A hand crank folds straight to be stowed in a hole of the switchgear it belongs to. This part is the web between its grip and its shank.

- Grip and shank are 14 mm round bars, each with a slot 5.5 wide, open at the end. The slot's flat floor lies 6.05 from the axis of a 3 mm cross pin.
- The two pins stand 90 apart.
- Stowed, all three pieces lie in line and pass through a 14.4 mm hole.
- In use the arm stands square to both bars, which point opposite ways. Each joint must stop by itself when straight and when square, and must not fold the wrong way.
- The crank turns a screw against 4 N m.
- 25,000 a year.

I make the arm a flat blank of S355, 12 x 5 and 102 long. Its diagonal is 13, so it stays inside the 14 mm of the bars when stowed.

The stops cost nothing, because they lie in the blank's outline. Each end reaches 6 from its pin, just clear of the slot's floor. One corner of each end is rounded at 6 about the pin, so it can roll past the floor; the other is left square and can't. The joint therefore folds one way only. After 90 degrees the arm's long flank, also 6 from the pin, lies on the floor and stops it. The square corners are diagonally opposite, so that grip and shank point opposite ways.

At 4 N m the arm bends across its 5 mm. Beside a pin hole the section modulus is 8.9 x 5² / 6 = 37 mm³, which gives 108 MPa. The 3.1 holes are drilled after blanking, for an easy turn on the pins.

CAD program (OpenSCAD, mm):

```openscad
// Crank arm.

$fn = 96;

CRANK_PINS = [50, 140];
CRANK_BAR = [12, 5];
CRANK_EYE = 3.1;
CORNER = 0.5;
eps = 0.01;

module rounded_corner(x, y, r) {
    translate([x, y]) circle(r);
}

// a square corner at each end stops the joint when straight, a flank when folded
module crank_arm() {
    first = CRANK_PINS[0];
    second = CRANK_PINS[1];
    half = CRANK_BAR[0] / 2;
    inset = half - CORNER;

    difference() {
        linear_extrude(CRANK_BAR[1])
            hull() {
                rounded_corner(first - inset, -inset, CORNER);
                rounded_corner(second, 0, half);
                rounded_corner(second + inset, inset, CORNER);
                rounded_corner(first, 0, half);
            }
        for (x = CRANK_PINS)
            translate([x, 0, -eps])
                cylinder(d = CRANK_EYE, h = CRANK_BAR[1] + 2 * eps);
    }
}

crank_arm();
```
